Ten million of these lids a year close a perforated tissue tray in formalin, ethanol, xylene and wax at 65 °C; each must pass liquid, hold back 1.2 mm fragments, shut with at most 15 N, open with at most 10 N at one front corner, and pull off by hand. Measured forward from the rear edge of the tray's rim and down from the rim, the 28 mm wide tray has a compartment from 2 to 32 mm, 26.4 mm wide, then a ledge to 35 mm with a slot 12.8 mm wide from 33.25 to 34.45 mm, whose rear edge has a catch shoulder 1.7 mm down. The hinge axis lies at 0.2 and 1.7 mm, under a 10 mm wide hood flush with the rim; cradles 0.7 mm below the axis sit in 1.4 mm slits, 5.7 mm either side of the middle, and a central brake rib 2.5 mm wide comes down to 0.55 mm above the axis.

A flat 0.8 mm plate with 224 pores, 1 mm square, covers the tray. Everything that moves is moulded into it in acetal, which stands the liquids and springs well.

- **Hinge:** a 1.4 mm post rests on the cradles, so the rib bows it by 0.15 mm and friction holds the open lid. A 0.25 mm scallop frees it when shut, so it doesn't creep in storage. A notch in the plate clears the hood.
- **Seam:** a skirt 1.5 mm deep fits the compartment with 0.2 mm a side. Two stops on its front stand 0.05 mm from the wall and set the latch's bite.
- **Latch:** an 8 mm wide tongue hooks 0.3 mm under the shoulder. It is too short to bend that far, so a window behind it leaves a 1.4 mm strip that twists instead. The mould forms the barb through the same window.
- **Opening:** a tab 8.5 mm wide reaches 4.2 mm past one front corner, and lifting it twists the strip.

The model, in CadQuery:

```python
"""Lid."""

from math import radians, tan
import cadquery as cq

LENGTH = 40
WIDTH = 28
PLATE = 0.8
DRAFT, SHUT_OFF = 1, 3  # degrees: on walls, and where steel closes on steel
CORNER_R, EDGE_R, ROOT_R = 1.5, 0.3, 0.2
WELL_X = 17
WELL_L = 30
WELL_W = 26.4
SLOT_X = 33.25
CATCH_DROP = 1.7  # from the rim to the shoulder that takes the barb
PORE, PITCH, COLUMNS, ROWS = 1, 1.75, 8, 7
RIB_W, RIB_H = 1.3, 0.6
PAD_D = 1.5
DIMPLE_D, DIMPLE_H, GATE_D, VESTIGE = 1.6, 0.3, 0.6, 0.1  # the pin gate's vestige is sunk in a dimple
HINGE_X, POST_D = 0.2, 1.4  # the axis from the rear lip, and the post on it
PLAY = 0.2  # round the post, the arms and the skirt's sides
KNUCKLE_W = 10
SCALLOP_H = 0.25  # a scallop in the post frees it of the rib when the lid is shut
ARM_W, ARM_L, ARM_RISE = 1, 2.8, 25
LID_REAR, LID_FRONT, NOTCH_W = 0.3, 34.8, 12.8
SKIRT_H, SKIRT_R = 1.5, 0.5
SKIRT_END_GAP, SKIRT_LEAD = 0.3, 0.3
STOP_Y, STOP_W, STOP_PLAY = 6, 1.5, 0.05  # two stops on the skirt place the lid by the front wall, and so set the barb's bite
STOP_LAND, STOP_RAMP = 0.3, 15  # the height that bears, and degrees of the lead-in off plumb
TAB_X, TAB_L, TAB_W, TAB_R, TAB_RISE = 31.5, 7.5, 8.5, 2.8, 0.25
WINDOW_X, WINDOW_L, WINDOW_W = 32, 1.4, 9
BLEND_R = 0.5  # where the latch's spring meets the plate and the tongue
TONGUE_W, TONGUE_H, TONGUE_ROOT, TONGUE_TIP = 8, 2.8, 0.7, 0.35
HAUNCH_W, HAUNCH_H = 12, 1.2  # the tongue's root fades out beyond the window's ends
BARB_BITE, BARB_PLAY = 0.3, 0.1  # reach under the shoulder, and room below it
BARB_BACK, BARB_RAMP, BARB_LAND = 10, 35, 0.1  # degrees of its back off level and its lead-in off plumb, and its crest
SLOPE, SHUT_SLOPE = tan(radians(DRAFT)), tan(radians(SHUT_OFF))
POST_R = POST_D / 2
SEAT_R = POST_R + PLAY
HINGE_DROP = SEAT_R + PLATE  # the knuckle's roof is flush with the rim, which seats in the microtome's clamp
WELL_REAR, WELL_FRONT = WELL_X - WELL_L / 2, WELL_X + WELL_L / 2
SLIT_W = ARM_W + 2 * PLAY
ARM_Y = (KNUCKLE_W + SLIT_W) / 2
FIELD_L, FIELD_W = (COLUMNS - 1) * PITCH + PORE, (ROWS - 1) * PITCH + PORE
SKIRT_REAR = WELL_REAR + SKIRT_END_GAP
TONGUE_X = WINDOW_X + WINDOW_L
CREST = cq.Vector(SLOT_X + CATCH_DROP * SLOPE - BARB_BITE, -CATCH_DROP - BARB_PLAY - BARB_BITE * tan(radians(BARB_BACK)))


def facing_down(z, x=0):
    return cq.Workplane(cq.Plane((x, 0, z), (1, 0, 0), (0, 0, -1)))


def pores(depth):
    """The steel posts of four fields of square pores; an ejector pad lies at the outer end of each field."""
    centres = [
        (
            x_side * (FIELD_L + RIB_W) / 2 + (column - (COLUMNS - 1) / 2) * PITCH,
            y_side * (FIELD_W + RIB_W) / 2 + (row - (ROWS - 1) / 2) * PITCH,
        )
        for x_side in (-1, 1)
        for y_side in (-1, 1)
        for column in range(COLUMNS)
        for row in range(ROWS)
    ]
    pad_x, pad_y = (2 * FIELD_L + RIB_W - PORE - PITCH) / 2, (FIELD_W + RIB_W) / 2
    fields = (
        cq.Sketch()
        .push(centres)
        .rect(PORE, PORE)
        .reset()
        .push([(-pad_x, -pad_y), (-pad_x, pad_y), (pad_x, -pad_y), (pad_x, pad_y)])
        .circle(PAD_D / 2, mode="s")
        .reset()
    )
    return cq.Workplane("XY", origin=(WELL_X, 0, 0)).placeSketch(fields).extrude(depth, taper=DRAFT)


def dimple():
    """The recess that keeps a gate's vestige below the face."""
    recess = facing_down(PLATE, WELL_X).circle(DIMPLE_D / 2).extrude(DIMPLE_H, taper=45)
    vestige = facing_down(PLATE - DIMPLE_H + VESTIGE, WELL_X).circle(GATE_D / 2).extrude(VESTIGE)
    return recess.cut(vestige)


def tab_relief():
    """The room under the lift tab, which keeps it as thin as the plate."""
    x, y = TAB_X + PLATE, TAB_W - WIDTH / 2 - PLATE
    return (
        cq.Workplane("XY")
        .polyline([
            (x, y - TAB_W), (x + TAB_L, y - TAB_W), (x + TAB_L, y), (LID_FRONT + TAB_L, y),
            (LID_FRONT + TAB_L, y + 2 * PLATE), (LID_FRONT, y + 2 * PLATE), (LID_FRONT, y), (x, y),
        ])
        .close()
        .extrude(TAB_RISE, taper=DRAFT)
    )


def tongue():
    """The latch's tongue between two haunches; its barb faces the rear."""
    neck_z = CREST.y + (TONGUE_X - CREST.x) * tan(radians(BARB_BACK))
    tip_x = CREST.x + (TONGUE_H + CREST.y - BARB_LAND) * tan(radians(BARB_RAMP))
    root_x, tip_y = TONGUE_X + TONGUE_ROOT, TONGUE_W / 2 - TONGUE_H * SHUT_SLOPE
    section = (
        cq.Sketch()
        .polygon([
            (TONGUE_X, 0), (TONGUE_X + neck_z * SLOPE, neck_z), (CREST.x, CREST.y), (CREST.x, CREST.y - BARB_LAND),
            (tip_x, -TONGUE_H), (tip_x + TONGUE_TIP, -TONGUE_H), (root_x, 0), (LID_FRONT, 0), (root_x, EDGE_R),
            (TONGUE_X, 0),
        ])
        .vertices(cq.selectors.NearestToPointSelector((root_x, 0, 0)))
        .fillet(ROOT_R)
        .reset()
        .vertices(cq.selectors.NearestToPointSelector((TONGUE_X, neck_z, 0)))
        .fillet(ROOT_R / 2)
        .reset()
    )
    hook = cq.Workplane("XZ", origin=(0, HAUNCH_W / 2, 0)).placeSketch(section).extrude(HAUNCH_W)
    armpit_y = TONGUE_W / 2 - HAUNCH_H * SHUT_SLOPE
    outline = (
        cq.Sketch()
        .polygon([
            (-HAUNCH_W / 2, 0), (-armpit_y, -HAUNCH_H), (-tip_y, -TONGUE_H),
            (tip_y, -TONGUE_H), (armpit_y, -HAUNCH_H), (HAUNCH_W / 2, 0), (-HAUNCH_W / 2, 0),
        ])
        .vertices(">>Y[1]")
        .fillet(BLEND_R)
        .reset()
    )
    return hook.intersect(cq.Workplane("YZ").placeSketch(outline).extrude(LENGTH))


# Plate, notched for the knuckle
outline = (
    cq.Sketch()
    .rect(LID_FRONT - LID_REAR, WIDTH)
    .vertices("<X")
    .fillet(CORNER_R)
    .reset()
    .vertices(">X")
    .fillet(2 * EDGE_R)
    .reset()
)
lid = (
    cq.Workplane("XY", origin=((LID_REAR + LID_FRONT) / 2, 0, 0))
    .placeSketch(outline)
    .extrude(PLATE, taper=DRAFT)
    .edges(">Z")
    .fillet(EDGE_R)
)
lid = lid.cut(
    facing_down(PLATE)
    .rect(2 * (SKIRT_REAR + PLATE * SLOPE), NOTCH_W + 2 * PLATE * SLOPE)
    .extrude(PLATE, taper=DRAFT)
)

# Lift tab, stepped up from the plate
tab = cq.Sketch().rect(TAB_L, TAB_W).vertices(">X").fillet(TAB_R).reset()
lid = lid.union(
    cq.Workplane("XY", origin=(TAB_X + TAB_L / 2, (TAB_W - WIDTH) / 2, 0))
    .placeSketch(tab)
    .extrude(PLATE + TAB_RISE, taper=DRAFT)
    .edges(">Z")
    .fillet(EDGE_R / 2)
)
lid = lid.cut(tab_relief())

# Skirt with its lead-in and its stops, ribs, and the dimple
skirt = cq.Sketch().rect(WELL_L - 2 * SKIRT_END_GAP, WELL_W - 2 * PLAY).vertices().fillet(SKIRT_R).reset()
lid = lid.union(
    facing_down(0, WELL_X)
    .placeSketch(skirt)
    .extrude(SKIRT_H, taper=DRAFT)
    .edges("<Z")
    .chamfer(SKIRT_LEAD)
)
setback = (SKIRT_H - STOP_LAND) * tan(radians(STOP_RAMP))
for side in (1, -1):
    lid = lid.union(
        cq.Workplane("XZ", origin=(WELL_FRONT - STOP_PLAY, side * STOP_Y + STOP_W / 2, 0))
        .polyline([(0, 0), (-PLATE, 0), (-PLATE, -SKIRT_H), (-setback, -SKIRT_H), (-STOP_LAND * SLOPE, -STOP_LAND)])
        .close()
        .extrude(STOP_W)
    )
lid = lid.cut(
    cq.Workplane("XY", origin=(WELL_X, 0, -SKIRT_H))
    .rect(2 * (FIELD_L + SKIRT_H * SLOPE) + RIB_W, 2 * (FIELD_W + SKIRT_H * SLOPE) + RIB_W)
    .extrude(SKIRT_H, taper=DRAFT)
)
for length, width in ((WELL_L - 2 * PLATE, RIB_W), (RIB_W, WELL_W - PLATE)):
    lid = lid.union(facing_down(0, WELL_X).rect(length, width).extrude(RIB_H, taper=DRAFT))
lid = lid.cut(dimple())

# Latch: the window lets the mould form the barb, and leaves a strip that twists as the tongue's spring
lid = lid.union(tongue())
window = (
    cq.Sketch()
    .rect(WINDOW_L + 2 * PLATE * SLOPE, WINDOW_W + 2 * PLATE * SLOPE)
    .vertices(">X")
    .fillet(BLEND_R)
    .reset()
    .vertices("<X")
    .fillet(ROOT_R)
    .reset()
)
lid = lid.cut(facing_down(PLATE, WINDOW_X + WINDOW_L / 2).placeSketch(window).extrude(PLATE, taper=DRAFT))

# Post between two arms that reach back from the skirt
post_end = ARM_Y + ARM_W / 2
hinge = cq.Workplane("XZ", origin=(HINGE_X, post_end, -HINGE_DROP)).circle(POST_R).extrude(2 * post_end)
hinge = hinge.cut(
    cq.Workplane("YZ", origin=(HINGE_X - SEAT_R, 0, POST_R - HINGE_DROP + SCALLOP_H))
    .ellipse(KNUCKLE_W / 2, 2 * SCALLOP_H)
    .extrude(2 * SEAT_R)
)
for side in (1, -1):
    hinge = hinge.union(
        cq.Workplane("XZ", origin=(HINGE_X, side * ARM_Y + ARM_W / 2, -HINGE_DROP))
        .transformed(rotate=(0, 0, ARM_RISE))
        .moveTo(ARM_L / 2, 0)
        .rect(ARM_L, POST_D)
        .extrude(ARM_W)
    )
lid = lid.union(hinge)

lid = lid.cut(pores(PLATE))

result = lid
```
